- Job: turn a lead screw's rotation into the pull that closes a prosthetic finger. Stroke 20.3 mm toward the wrist; pull up to 250 N.
- Datum: the knuckle axis. "Behind" is toward the wrist, "up" toward the palm.
- Screw: M4 x 0.7, 4.5 mm up, threaded from 20 to 45 mm behind.
- Link to be pulled: 2.5 mm sheet, ±0.13, on a 2 mm hardened pin, 7.0 mm behind and 11.5 mm up with the finger open.
- Guides: two fixed rails from 18.5 to 28.5 mm behind, 7.0 to 8.9 mm up, 3.9 mm apart, with 11 mm between the walls above them. Over them lies a face 12 mm up, with a groove 7.1 mm wide and 13.8 mm up.
- A wall 18.5 mm behind has a passage 7.1 mm wide, and must stop the opening finger. The passage's floor is 8.9 mm up, and runs on as a tongue to 9 mm behind, which bears the rod close to the link.
- Under the screw lies a motor, whose top is 0.9 mm up. A holder 45 mm behind ends the nut's way.
- The screw must carry no bending. Greased, but exposed to dust.
- 1,200 a year.

The pull leaves 7 mm above the screw, so 250 N tries to tip the nut by 1.75 N m. The guides have to take that, not the thread.

The rod therefore straddles the rails: nut below, bar above, joined by a web 3.7 mm wide that runs in the 3.9 mm gap. The bar has 0.05 mm of play to the rails and to the groove's floor. The web sees 250 N x 3.4 mm / 13.3 mm³ = 64 MPa in bending.

It's milled in brass C360, which runs well on a steel screw and taps cleanly. The nut is 5.4 mm long, and 4.4 mm of it is on the thread when the finger is open.

The front end is a fork with a 2.75 mm slot, so the thickest link still turns freely; its pin is pressed in. Two wings, 9 mm across, can't enter the 7.1 mm passage, and stop the finger at its open end.

The model, in CadQuery:

```python
"""Nut rod."""

import math
import cadquery as cq

PRESS = 0.02  # a pin's or shaft's press hole is reamed so much under size
PIN = 2  # link pins, ISO 8734
CHASSIS_FACE = 8
GROOVE_FLOOR = 9.8
KNUCKLE_Z = -4
SIDE_PLAY = 0.1
DRIVE_PIN = (11.5, 8.5)
ROD_Z, ROD_W, ROD_EYE, ROD_PLAY, FORK_T = 11.5, 7, 2.2, 0.05, 2.5
FORK_PLAY = 0.25
FORK_GAP = FORK_T + FORK_PLAY
FORK_LINK = 7.3
SLOT_LINK = 11.5
KNEE = 7
SLOT_EYE = (SLOT_LINK * math.cos(math.radians(KNEE)), SLOT_LINK * math.sin(math.radians(KNEE)))
FORK_X = DRIVE_PIN[0] - math.sqrt((FORK_LINK + SLOT_EYE[0]) ** 2 + SLOT_EYE[1] ** 2 - (ROD_Z - DRIVE_PIN[1]) ** 2)
SCREW_D = 4
SCREW_Z = 4.5
WALL_REAR = -18.5
ROD_CHANNEL_Z = 8.9
NUT_X = -19
NUT_L = 5.4
NUT_BACK = 1.3
WING_HALF = 4.5
ROD_UNDER, ROD_TOP = ROD_CHANNEL_Z + ROD_PLAY, GROOVE_FLOOR - KNUCKLE_Z - ROD_PLAY
GUIDE_UNDER = 7
GUIDE_TOP = CHASSIS_FACE - KNUCKLE_Z
GUIDE_GAP = 1.95

rear, end, groove, web = NUT_X - NUT_L, FORK_X + ROD_EYE, GUIDE_UNDER - 0.15, GUIDE_GAP - SIDE_PLAY

rod = (
    cq.Workplane("XZ")
    .polyline([(rear, NUT_BACK), (NUT_X, NUT_BACK), (NUT_X, ROD_UNDER), (end, ROD_UNDER), (end, ROD_TOP), (rear, ROD_TOP)])
    .close()
    .extrude(ROD_W / 2, both=True)
    .edges("|Y and >X")
    .fillet(2)
    .edges("|Y and (<Z or (<X and >Z))")
    .fillet(0.5)
)

# the wings stop the open finger on the wall 18.5 behind
wings = cq.Workplane("XY", origin=(rear, 0, ROD_UNDER)).box(
    WALL_REAR - rear, 2 * WING_HALF, GUIDE_TOP - SIDE_PLAY - ROD_UNDER, centered=(False, True, False)
)

# grooves for the rails
grooves = (
    cq.Workplane("YZ", origin=(rear, 0, (groove + ROD_UNDER) / 2))
    .pushPoints([(-(web + ROD_W) / 2, 0), ((web + ROD_W) / 2, 0)])
    .rect(ROD_W - web, ROD_UNDER - groove)
    .extrude(NUT_L)
)

relief = (
    cq.Workplane("XZ")
    .moveTo(NUT_X + 0.3, (groove + ROD_UNDER) / 2)
    .circle((ROD_UNDER - groove) / 2)
    .extrude(ROD_W / 2, both=True)
)

fork = (
    cq.Workplane("XY", origin=(FORK_X - 3.6, 0, ROD_UNDER))
    .box(end + 3 - (FORK_X - 3.6), FORK_GAP, ROD_TOP - ROD_UNDER, centered=(False, True, False))
    .edges("|Z and <X")
    .fillet(1.1)
)

pin_hole = cq.Workplane("XZ").moveTo(FORK_X, ROD_Z).circle((PIN - PRESS) / 2).extrude(ROD_W / 2, both=True)

screw_hole = cq.Workplane("YZ", origin=(rear, 0, SCREW_Z)).circle(SCREW_D / 2).extrude(NUT_L)  # M4

result = rod.union(wings).cut(grooves).cut(relief).cut(fork).cut(pin_hole).cut(screw_hole)
```
